- Sits on the end of a spring-tape boom. In the stowed satellite it slides up a fixed aluminium strip until it clears the rim; then the boom shoots out and pulls one corner of a sail.
- Tape: stainless, 16 mm wide, 0.1 thick, standing on edge. Heights below are from its centreline.
- Strip: its face is turned 30 degrees from square to the boom. The tape pushes the tip against it with about 0.6 N.
- A roller stands 13 mm behind the point of contact.
- Overhead: a plate from 8.5 to 11.5 with an open slot 3.6 wide in line with the boom, then a turning flange from 12 to 14, with a notch 16.8 wide, open at its rim, above the tip. The strip stands in this notch too, and keeps the flange from turning in launch and for the first 28 mm of the lift. From there until the boom runs the tip must hold the flange, and then leave the notch outward with the boom.
- The sail's 0.6 mm tie must start at least 3 mm above that flange.
- For repacking, the pack is pressed down by hand, and the tip must find its way back inside the strip.
- Vacuum, no grease.
- Eight a year, four in each satellite.

The tip slides dry on aluminium, so I make it of acetal, milled from sheet.

Its nose is a full 1.5 mm radius, which meets the strip the same way at 30 degrees as at any other angle. The body is 3 mm thick, 16 high like the tape and 11 long, short of the roller. Two 2.1 mm holes, 8 apart, take rivets through the tape, so it can't twist on the end.

A horn rises 11.5 mm above the tape's edge, through the slot and the flange's notch, and holds the flange from where the strip lets go of it until the boom takes the horn out. At 3 mm thick it has 0.3 on each side in the slot, which steadies the tip. Its eye is at 17.5, or 3.5 above the flange, so the tie crosses no metal edge. The eye is 1.2 mm and countersunk on one face.

The lower front corner is cut back 4.5 mm at 30 degrees to the vertical. When the pack is pushed down, this slope meets the rim and draws the tip inward.

The part in CadQuery (millimetres):

```python
"""Boom tip. Lies flat: x along the boom from the centre of its round nose, y up along the tape's width."""

import math
import cadquery as cq

LEAD_IN = 0.3
PLAY = 0.1
CASE_R, CASE_WALL = 55, 1.5
BORE_R = CASE_R - CASE_WALL
GUIDE_ANGLE = 30
GUIDE_T = 3
TAPE_W = 16
TAPE_LAY = 0.125
HUB_R = 24
TAPE_TURNS = 7  # turns of each of the four tapes on their common hub
COIL_R = HUB_R + 4 * TAPE_TURNS * TAPE_LAY
TIP_L, TIP_T, RIVET_D, RIVET_PITCH, TIP_EYE = 11, 3, 2, 8, 1.2
TIP_SLOPE, TIP_LEAD_IN = 30, 4.5  # draws a tip in from the wall when the pack is pressed home
HORN_L = 4
HORN_H = 11.5
HORN_R = 1
HORN_EYE = 2
TIP_Y = COIL_R - TIP_T / 2
TIP_X = round((BORE_R - GUIDE_T - TIP_T / 2 - TIP_Y * math.sin(math.radians(GUIDE_ANGLE))) / math.cos(math.radians(GUIDE_ANGLE)) - 0.02, 2)
RIVET_X = TIP_X - 6.2

TIP_HOLES = [(RIVET_X - TIP_X, s * RIVET_PITCH / 2) for s in (-1, 1)]
TIP_EYE_AT = ((TIP_T - HORN_L) / 2, TAPE_W / 2 + HORN_H - HORN_EYE)

nose, slope = TIP_T / 2, math.tan(math.radians(TIP_SLOPE))

tip = (
    cq.Workplane("XZ")
    .moveTo(0, -nose)
    .threePointArc((nose, 0), (0, nose))
    .hLineTo(nose - TIP_L)
    .vLineTo(-nose)
    .close()
    .extrude(TAPE_W / 2, both=True)
)
horn = (
    cq.Workplane("XZ", origin=(0, TAPE_W / 2, 0))
    .moveTo(0, -nose)
    .threePointArc((nose, 0), (0, nose))
    .hLineTo(nose - HORN_L)
    .vLineTo(-nose)
    .close()
    .extrude(-HORN_H)
    .edges("|Y")
    .edges("<X")
    .fillet(HORN_R)
)
lead_in = (
    cq.Workplane("XY", origin=(nose, -TAPE_W / 2, 0))
    .polyline([(-TIP_LEAD_IN, 0), (1, 0), (1, (TIP_LEAD_IN + 1) / slope)])
    .close()
    .extrude(TIP_T, both=True)
)

result = (
    tip.union(horn)
    .cut(lead_in)
    .copyWorkplane(cq.Workplane("XY", origin=(0, 0, nose)))
    .pushPoints(TIP_HOLES)
    .hole(RIVET_D + PLAY)
    .copyWorkplane(cq.Workplane("YX", origin=(*TIP_EYE_AT, -nose)))
    .pushPoints([(0, 0)])
    .cskHole(TIP_EYE, TIP_EYE + 2 * LEAD_IN, 90)
)
```
